Four identical feet hold a display cabinet clear of the floor, so 12,000 are needed a year. Each meets the flat underside of the cabinet with its upper end. There, 16 mm in front of and behind the foot's centre, are two M6 threaded sockets that take 10 mm of thread. At the floor it carries a push-in glide, 16 mm across and 3 mm high, with a 5 mm stem 9 mm long. The underside must be at least 90 mm above the floor. The cabinet and its contents weigh 53 kg, and a foot that catches on a carpet takes 200 N sideways at the floor. The customer fits the feet last, from below, and may take them off again. They should match the cabinet's posts, which have an oak look and a section of 35 x 60 mm.

Matching the posts is simplest with their own material, so the leg is a 100 length of the same foil-wrapped MDF moulding, 35 x 60. With the glide it gives 103 under the cabinet.

Two M6 x 80 bolts go up through it. With 10 in the socket, 70 lies in the leg, so the counterbores are 30 deep. They are 14 wide for a 13 head and leave 10.5 of wood at each side.

The 200 N tips the leg about its long edge, 17.5 from the bolts: 200 x 103 / 17.5 / 2 = 590 N on each bolt.

The glide's hole, 5 x 10, is in the middle of the foot. The counterbores begin 9 from the centre and the glide ends at 8, so the bolts can be reached with the glide in place. The leg is symmetrical and fits every corner.

The model, in OpenSCAD:

```openscad
// Leg. Stands on z = 0.

$fn = 96;

STOCK_W = 35;  // one wrapped moulding for posts and legs
STOCK_D = 60;
LEG_H = 100;
EDGE_R = 1;
BOLT_L = 80;
BOLT_IN = 10;
LEG_PITCH = 32;
BOLT_HOLE = 7;
COUNTERBORE_D = 14;
COUNTERBORE_DEPTH = LEG_H + BOLT_IN - BOLT_L;
PIN_D = 5;
PIN_DEPTH = 10;

eps = 0.01;

module stock() {
    linear_extrude(LEG_H)
        offset(r = EDGE_R)
            offset(delta = -EDGE_R)
                square([STOCK_W, STOCK_D], center = true);
}

module pin_hole() {
    translate([0, 0, -eps])
        cylinder(d = PIN_D, h = PIN_DEPTH + eps);
}

module bolt_hole() {
    translate([0, 0, -eps]) {
        cylinder(d = BOLT_HOLE, h = LEG_H + 2 * eps);
        cylinder(d = COUNTERBORE_D, h = COUNTERBORE_DEPTH + eps);
    }
}

difference() {
    stock();
    pin_hole();
    for (y = [-LEG_PITCH / 2, LEG_PITCH / 2])
        translate([0, y, 0])
            bolt_hole();
}
```
